When a knife sharpener is parked, its greased feed screw stands up out of the housing; during sharpening it drops 175 mm and comes back while turning. This part covers the screw, so that lint and fingers stay off it. From the housing's top face, the 10 mm screw rises 80 mm at its highest. The housing has a reamed bore of 12.5 mm on the same axis, 58.6 mm deep. A hanger passes 8.5 mm from the axis and must not be touched. The part is in full view beside the operator's hand and may be knocked, but carries no other load. Make 150 a year.

The cover has to be slim, because only 8.5 mm is free around the axis. An outside of 14 mm leaves 1.5 mm to the hanger. The bore is 10.3 mm, so the turning screw never rubs, and the wall is 1.85 mm.

I turn it from bright bar and drill it from below, 107 mm deep, leaving a 1 mm end. The hole's floor must be flat, because a common drill's point is 3.1 mm long and would come through that end. So the common drill stops with its tip just short of 107 mm, and a drill ground flat finishes the floor before the tube is parted off. A closed top in one piece needs no cap that could come loose. A hole more than ten diameters deep is slow to drill, so I choose free-cutting steel 11SMnPb30, whose chips break.

The lower 26 mm is turned to 12.53 mm and pressed into the housing's bore with 0.03 mm of interference. That length holds it upright if it is knocked, and the step to 14 mm sets its height. The top inside is then 1 mm above the parked screw. Chrome plating suits its place in view. The lower 26 mm is masked from it: a coat of 0.01 to 0.02 mm on each side would about double the interference and could crack the housing.

The model, in build123d:

```python
"""Shaft tube, upright on the feed screw's axis. Heights are from the cutting table; the housing's top face is at z = 415."""

import math
from build123d import *

RIGHT = (1, 0, 0)
BACK = (0, 1, 0)
UP = (0, 0, 1)
CUT = Mode.SUBTRACT
PRESS = 0.03
LEAD = 0.5
RIB_TOP = 415
SHAFT_TUBE = (14, 497)
TUBE_SEAT = 12.5
TUBE_FOOT = RIB_TOP - 26
FEED_D = 10
FEED_TOP = 495


def at(point, way=UP, spin=0):
    """A place whose z axis points along way."""
    return Plane(origin=point, x_dir=(-way[1], way[0], 0) if way[0] and way[1] else BACK if way[0] else RIGHT, z_dir=way).location * Rot(0, 0, spin)


def outline(*corners):
    """A flat face through (x, y) or (x, y, radius) corners."""
    points, turns = [Vector(*c[:2]) for c in corners], []
    for k, corner in enumerate(corners):
        p, radius = points[k], corner[2] if len(corner) > 2 else 0
        a, b = (points[k - 1] - p).normalized(), (points[(k + 1) % len(points)] - p).normalized()
        half = math.radians(a.get_angle(b)) / 2
        turns.append((p + a * (radius / math.tan(half)), p + (a + b).normalized() * (radius / math.sin(half) - radius), p + b * (radius / math.tan(half))) if radius else (p, None, p))
    edges = []
    for (start, middle, end), following in zip(turns, turns[1:] + turns[:1]):
        edges += [Edge.make_three_point_arc(start, middle, end)] if middle is not None else []
        edges += [Edge.make_line(end, following[0])] if (end - following[0]).length > 1e-6 else []
    return Face(Wire(edges))


def spin(*profile, place=Location(), mode=Mode.ADD):
    """Revolves (radius, z) corners about the z axis of a place."""
    revolve(outline(*profile).moved(place * Plane.XZ.location), Axis(Plane(place).origin, Plane(place).z_dir), mode=mode)


def stepped(start, *steps, bore=0, lead=LEAD, place=Location(), mode=Mode.ADD):
    """A turned body: (diameter, end z) steps from start, with lead-in chamfers at both ends."""
    end, r = steps[-1][1], bore / 2
    skin = [p for (d, z1), z0 in zip(steps, [start, *(z for _, z in steps)]) for p in ((d / 2, z0), (d / 2, z1))]
    inside = [(r + lead, end), (r, end - lead), (r, start + lead), (r + lead, start)] if bore and lead else [(r, end), (r, start)]
    if lead:
        skin = [(skin[0][0] - lead, start), (skin[0][0], start + lead), *skin[1:-1], (skin[-1][0], end - lead), (skin[-1][0] - lead, end)]
    spin(*skin, *inside, place=place, mode=mode)


def cut_holes(places, way, wall):
    cutter = Solid.revolve(outline((0, wall[0][1]), *wall).moved(Plane.XZ.location), 360, Axis.Z)
    add([cutter.moved(at(p, way)) for p in places], mode=CUT)


def drill(places, way, d, depth, point=False, counterbore=None, sink=0, lead=0, clear=0):
    """Holes from places along way: flat or through, or ending in the drill's point; clear opens a sloping mouth."""
    mouth = sink or (d + 2 * lead if lead else 0)
    wall = [(mouth / 2, 0), (d / 2, (mouth - d) / 2)] if mouth else [(d / 2, -clear)]
    if counterbore:
        wall = [(counterbore[0] / 2, -clear), (counterbore[0] / 2, counterbore[1]), (d / 2, counterbore[1])]
    cut_holes(places, way, [*wall, (d / 2, depth), (0, depth + 0.3 * d * point)])


d, top = SHAFT_TUBE
with BuildPart() as tube:
    stepped(TUBE_FOOT, (TUBE_SEAT + PRESS, RIB_TOP), (d, top), lead=0.3)
    drill([(0, 0, TUBE_FOOT)], UP, FEED_D + 0.3, FEED_TOP + 1 - TUBE_FOOT)

result = tube.part
```
